Inside a rover, two circuit boards ride on a removable tray that stands on four posts, with M3 threads at (−53, −63), (53, −63), (6, 29) and (34, 29) mm from the rover's middle, x to the left and y to the rear. A computer with holes on 49 × 58 mm is centred at (−20, −9) and a controller with holes on 28 × 52 mm at (31, −6), both with their undersides 6 mm above the posts' tops. The battery's housing lies 0.5 mm below those tops, side walls stand at x ±58, a fan's wall fills x −40 to 0 from y 25 rearward, and two motor leads, which come from the front below the tray, need a 5 mm wide path along the left wall from y −50 rearward. On the right wall a hatch's latch and its stop reach in to x −52.3 at the tray's height, between y 6 and 21. Plugs are pushed on with up to 40 N; build six a year.

With half a millimetre below and boards close above, the tray has to be a flat plate. I cut it by laser from 3 mm aluminium 5052-H32, with no bends. Clinch standoffs pressed into 4.2 mm holes finish flush underneath and hold the boards 3 mm above the plate.

The main outline is 102 mm wide, which leaves 7 mm beside each wall: room for the leads on the left, and 1.3 mm to spare at the latch on the right. The front posts stand further out than that, so the front 16 mm widens to 115 mm; the leads pass under it and come up behind. A notch 42 mm wide passes the fan's wall with 1 mm to spare on each side.

The notch leaves the computer's rear corner without a post. A 40 N push there, 50 mm from the nearest rear screw, bends a section 95 mm wide: 2,000 / (95 × 3² / 6) = 14 MPa, which is little for this alloy.

The part in build123d (millimetres):

```python
"""Tray."""

from build123d import *

M3_CLEAR = 3.4
TRAY_W = 102
TRAY_FRONT = -71
TRAY_REAR = 34
TRAY_T = 3
TRAY_R = 4
TRAY_EARS = (115, 16)
TRAY_SCREWS = [(-53, -63), (53, -63), (6, 29), (34, 29)]
STANDOFF_D = 4.2
COMPUTER_AT = (-20, -9)
COMPUTER_HOLES = (58, 49)
CONTROLLER_AT = (31, -6)
CONTROLLER_HOLES = (28, 52)
STANDOFFS = [(x + i * w / 2, y + j * l / 2) for (x, y), (w, l) in ((COMPUTER_AT, COMPUTER_HOLES[::-1]), (CONTROLLER_AT, CONTROLLER_HOLES)) for i in (-1, 1) for j in (-1, 1)]
FAN_AT = (COMPUTER_AT[0], 31, 164)
FAN_WALL = 6
FAN_WALL_W = 40
FAN_NOTCH = 1
FAN_S = 30  # side of the fan's frame; as the notch's length it runs out past the rear edge

with BuildPart() as tray:
    with BuildSketch():
        with Locations((0, (TRAY_FRONT + TRAY_REAR) / 2)):
            RectangleRounded(TRAY_W, TRAY_REAR - TRAY_FRONT, TRAY_R)
        with Locations((0, TRAY_FRONT + TRAY_EARS[1] / 2)):
            RectangleRounded(*TRAY_EARS, TRAY_R)
        with Locations((FAN_AT[0], FAN_AT[1] - FAN_WALL - FAN_NOTCH)):
            RectangleRounded(FAN_WALL_W + 2 * FAN_NOTCH, FAN_S, FAN_NOTCH, align=(Align.CENTER, Align.MIN), mode=Mode.SUBTRACT)
    extrude(amount=TRAY_T)
    with Locations(*TRAY_SCREWS):
        Hole(M3_CLEAR / 2)
    with Locations(*STANDOFFS):
        Hole(STANDOFF_D / 2)

result = tray.part
```
